A rotary valve joins one central channel to any of up to twelve others. The turning disc that makes the connection is wanted. Datum: the valve's axis, in mm.

- Fixed head: flat face with 1 mm holes, one on the axis and the rest at radius 6, as close as 22.5° apart.
- Drive shaft: flat face 5 below the head's, with two 2.5 pins standing out 2.6, at x -6.5 and x 8. The open channel must lie toward x 8.
- Housing bore: 25.
- Springs press the disc on the head with 660 N. The drive gives 3 N m.
- Liquid at up to 20 bar: salt buffers, 1 M sodium hydroxide, 20 % ethanol.
- Flow 25 mL/min. 3,600 a year.

The spring force is given, so the sealing area sets both pressure and torque. I raise a land of 14.4 mm diameter by 0.8 mm. It covers the ring of holes with 0.7 mm beyond them. On its 163 mm², 660 N makes 4 MPa, twice the liquid's 20 bar. At a friction of 0.28 it turns with 660 × 0.28 × 4.8 mm = 0.9 N m. If the whole 22 mm disc touched, the pressure would fall to 1.7 MPa, below the liquid's.

One milled groove, 1 mm wide and 0.5 mm deep, runs from the axis to radius 6. Neighbouring holes are 2.3 mm apart, so the groove opens only one.

The disc is PPSU, which stands the caustic, and is turned from bar. Its pin holes are 2.55 mm wide and 2.7 mm deep, so the disc rests on the shaft's face and not on the pins. Their unequal radii let it go on one way only.

CAD program (build123d, mm):

```python
"""Selector rotor."""

import math
from build123d import *

ROTOR_D = 22
ROTOR_T = 5
ROTOR_PINS = (-6.5, 8)
LAND_H = 0.8
LAND_R, ORIFICE_R, ORIFICE, GROOVE = 7.2, 6, 1, 0.5
FINE_LANDS = {"Injection": 4.6, "Column": 5}
LOOP_R = 3.2
COLUMN_R = 2.6
RING_R = 4
VEE = 0.87
PH_RING = 2.4
PH_LINK = 4.2
SMALL_PORT = dict(tap=4.83, pitch=0.794, d=4, depth=5.8, tap_depth=4.6, coned=True)  # 10-32 UNF coned port for 1/16 inch tube
CONE, PILOT_D, PILOT_L = 40, 1.65, 0.8  # the cone closes the ferrule, and the pilot's end stops the tube
CONE_L = (SMALL_PORT["d"] - PILOT_D) / 2 / math.tan(math.radians(CONE / 2))
TUBE_STOP = SMALL_PORT["depth"] + CONE_L + PILOT_L
X, Y, Z = Vector(1, 0, 0), Vector(0, 1, 0), Vector(0, 0, 1)
CUT = Mode.SUBTRACT


def polar(r, angle, z=0):
    return Vector(r * math.cos(math.radians(angle)), r * math.sin(math.radians(angle)), z)


def spot(at=(0, 0, 0), z=Z, x=None):
    """A place, with its z axis and, where it matters, its x axis."""
    z = Vector(z).normalized()
    x = Vector(x) if x is not None else X if abs(z.X) < 0.9 else Y
    return Location(Plane(Vector(at), x - z * x.dot(z), z))


def hole(at, along, d, depth, **more):
    """A drilled hole: its mouth, its way, and the depth of its full diameter."""
    return dict(at=Vector(at), along=Vector(along).normalized(), d=d, depth=depth, **more)


def drill(holes):
    """Cuts holes into the piece that is being built."""
    tools = []
    for h in holes:
        r, lead = h["d"] / 2, h.get("lead", 1)
        steps = [(r, -lead)]
        if "tap" in h:
            steps = [(h["tap"] / 2, -lead), (h["tap"] / 2, h["tap_depth"]), (r, h["tap_depth"])]
        if "taper" in h:
            steps = [(h["taper"] / 2, -lead), (h["taper"] / 2, 0)]
        if "countersink" in h:
            steps = [(h["countersink"] / 2, -lead), (h["countersink"] / 2, 0), (r, h["countersink"] / 2 - r)]
        floor = [(0, h["depth"] + (0 if h.get("flat") else 0.6 * r))]
        if h.get("coned"):
            floor = [(PILOT_D / 2, h["depth"] + CONE_L), (PILOT_D / 2, TUBE_STOP), (0, TUBE_STOP + 0.3 * PILOT_D)]
        outline = [(0, -lead), *steps, (r, h["depth"]), *floor]
        tool = Solid.revolve(Face(Wire.make_polygon([(u, 0, v) for u, v in outline])), 360, Axis.Z)
        tools.append(spot(h["at"], h["along"]) * Rot(0, 0, 17) * tool)
    if tools:
        add(tools, mode=CUT, clean=False)


def turn(profile, mode=Mode.ADD):
    """Revolves a profile of (radius, z) about Z."""
    revolve(Face(Wire.make_polygon([(r, 0, z) for r, z in profile])), Axis.Z, mode=mode)


ROTOR_HOLES = [hole((x, 0, 0), Z, 2.55, 2.7) for x in ROTOR_PINS]
VEE_DEPTH = VEE / 2 / math.tan(math.radians(30))
ROTOR_GROOVES = {
    "Selector": ([(0, 0, ORIFICE_R)], []),
    "Injection": ([(0, 0, LOOP_R)], [(LOOP_R, 75, 150), (LOOP_R, 240, 285)]),  # 315 inject, 30 load, 80 wash with column and loop shut
    "Column": ([(0, 0, COLUMN_R), (180, COLUMN_R, RING_R)], [(RING_R, 22, 338)]),  # 0 bypasses; half a turn reverses a column's flow
    "pH": (  # 90 pH, 157.5 calibrate, 180 bypass, 270 restrictor, 292.5 restrictor and then pH
        [(0, 0, ORIFICE_R), (112.5, PH_RING, ORIFICE_R), (315, PH_RING, ORIFICE_R), (157.5, PH_LINK, ORIFICE_R), (292.5, PH_LINK, ORIFICE_R)],
        [(ORIFICE_R, 337.5, 360), (PH_RING, 67.5, 315), (PH_LINK, 157.5, 292.5), (ORIFICE_R, 202.5, 247.5)]),
}


def rotor_profile(kind):
    land = FINE_LANDS.get(kind, LAND_R)
    return [(0, 0), (ROTOR_D / 2 - 0.3, 0), (ROTOR_D / 2, 0.3), (ROTOR_D / 2, ROTOR_T - LAND_H), (land, ROTOR_T - LAND_H), (land, ROTOR_T), (0, ROTOR_T)]


kind = "Selector"

(spokes, arcs), fine = ROTOR_GROOVES[kind], kind in FINE_LANDS
width, cut = (VEE, dict(amount=0.05 - VEE_DEPTH, taper=30)) if fine else (ORIFICE, dict(amount=-GROOVE))
with BuildPart() as part:
    turn(rotor_profile(kind))
    for r, a0, a1 in arcs:
        with BuildSketch(Plane.XY.offset(ROTOR_T)):
            SlotArc(Edge.make_circle(r, start_angle=a0, end_angle=a1), width)
        extrude(**cut, mode=CUT)
    for angle, r0, r1 in spokes:
        with BuildSketch(Plane.XY.offset(ROTOR_T)), Locations(polar((r0 + r1) / 2, angle)):
            SlotCenterToCenter(r1 - r0 - 0.02, width - 0.01, rotation=angle)
        extrude(**cut, mode=CUT)
    drill(ROTOR_HOLES)

result = part.part
```
